- The middle plate of a quadcopter: lift enters from a hub below, and rods through it carry the other decks.
- Datum: on the upper face, midway between the four rods and above the hub's centre, x to the nose.
- Hub: held by four M3 countersunk screws at 12 mm from the datum, on the x and y axes. A flight controller's foam pad, 36 mm square, is stuck over them.
- Rods: M4, at x = ±80, y = ±40, with nuts on both faces.
- Two M3 countersunk screws at (0, ±40) hang a circuit board below.
- Four signal leads rise near (68, ±14) and (-64, ±14). Their plugs, 2.5 x 7.6 mm, must pass through.
- A receiver is stuck on at the tail, around x = -80.
- The builder must see which end is the nose.
- Load: 26 N upward from the hub. 5 a year, on a printer with a 220 mm bed.

This is a flat plate with many holes, so it is printed flat in PETG with the countersinks up. A brim keeps the corners down.

It is 4 mm thick. A countersink takes 1.2 mm and leaves 2.8 mm under the head. With 26 N in the middle of the 160 mm between rods, the moment is 1,040 N mm. Across the row of holes at x = 0 that is about 5 MPa for a full section, which leaves room for a print that isn't solid.

The edges lie 10 mm outside the rods at the sides and tail. The nose runs 30 mm past them, to make room for an arrow cut right through from x = 86 to 107 mm. In all it is 200 x 100 mm, with 25 mm corners at the nose.

The plug measures 8 mm across its diagonal, so the lead holes are 11 mm. Their edges are broken by 0.3 mm to spare the insulation. All screw heads sit flush, so the foam pad lies flat.

The model, in CadQuery:

```python
"""Electronics deck."""

import cadquery as cq

M3_HOLE, M4_HOLE = 3.4, 4.5
M3_SINK = 5.8
EDGE_BREAK = 0.3
DECK_TAIL, DECK_NOSE, DECK_WIDTH, NOSE_RADIUS = -90, 110, 100, 25
DECK_T = 4
ROD_X = 80
ROD_Y = 40
ARROW_TAIL, ARROW_NECK, ARROW_TIP, ARROW_SHAFT, ARROW_HEAD = 86, 96, 107, 6, 20
LEAD_HOLE, LEAD_HOLE_FRONT, LEAD_HOLE_REAR, LEAD_HOLE_Y = 11, 68, -64, 14
DECK_BOLT_R = 12
HANGER_Y = 40


def deck_blank(thickness):
    """The outline and rod holes that all three decks share; the upper face is at z = 0."""
    return (
        cq.Workplane("XY")
        .moveTo((DECK_TAIL + DECK_NOSE) / 2, 0)
        .rect(DECK_NOSE - DECK_TAIL, DECK_WIDTH)
        .extrude(-thickness)
        .edges("|Z and >X")
        .fillet(NOSE_RADIUS)
        .edges("|Z and <X")
        .fillet(1)
        .rarray(2 * ROD_X, 2 * ROD_Y, 2, 2)
        .hole(M4_HOLE)
        .edges()
        .filter(lambda edge: edge.IsClosed())
        .chamfer(EDGE_BREAK)
    )


half = [(ARROW_TAIL, ARROW_SHAFT / 2), (ARROW_NECK, ARROW_SHAFT / 2), (ARROW_NECK, ARROW_HEAD / 2)]
deck = (
    deck_blank(DECK_T)
    .polyline([(x, -y) for x, y in half] + [(ARROW_TIP, 0)] + half[::-1])
    .close()
    .cutBlind(-DECK_T)
    .pushPoints([(x, side * LEAD_HOLE_Y) for x in (LEAD_HOLE_FRONT, LEAD_HOLE_REAR) for side in (1, -1)])
    .hole(LEAD_HOLE)
    .edges("%CIRCLE")
    .filter(lambda edge: abs(edge.radius() - LEAD_HOLE / 2) < 1e-4)
    .chamfer(EDGE_BREAK)  # spares the signal leads
    .pushPoints([(0, HANGER_Y), (0, -HANGER_Y)])
    .cskHole(M3_HOLE, M3_SINK, 90)
    .polarArray(DECK_BOLT_R, 0, 360, 4)  # under the foam pad
    .cskHole(M3_HOLE, M3_SINK, 90)
)

result = deck
```
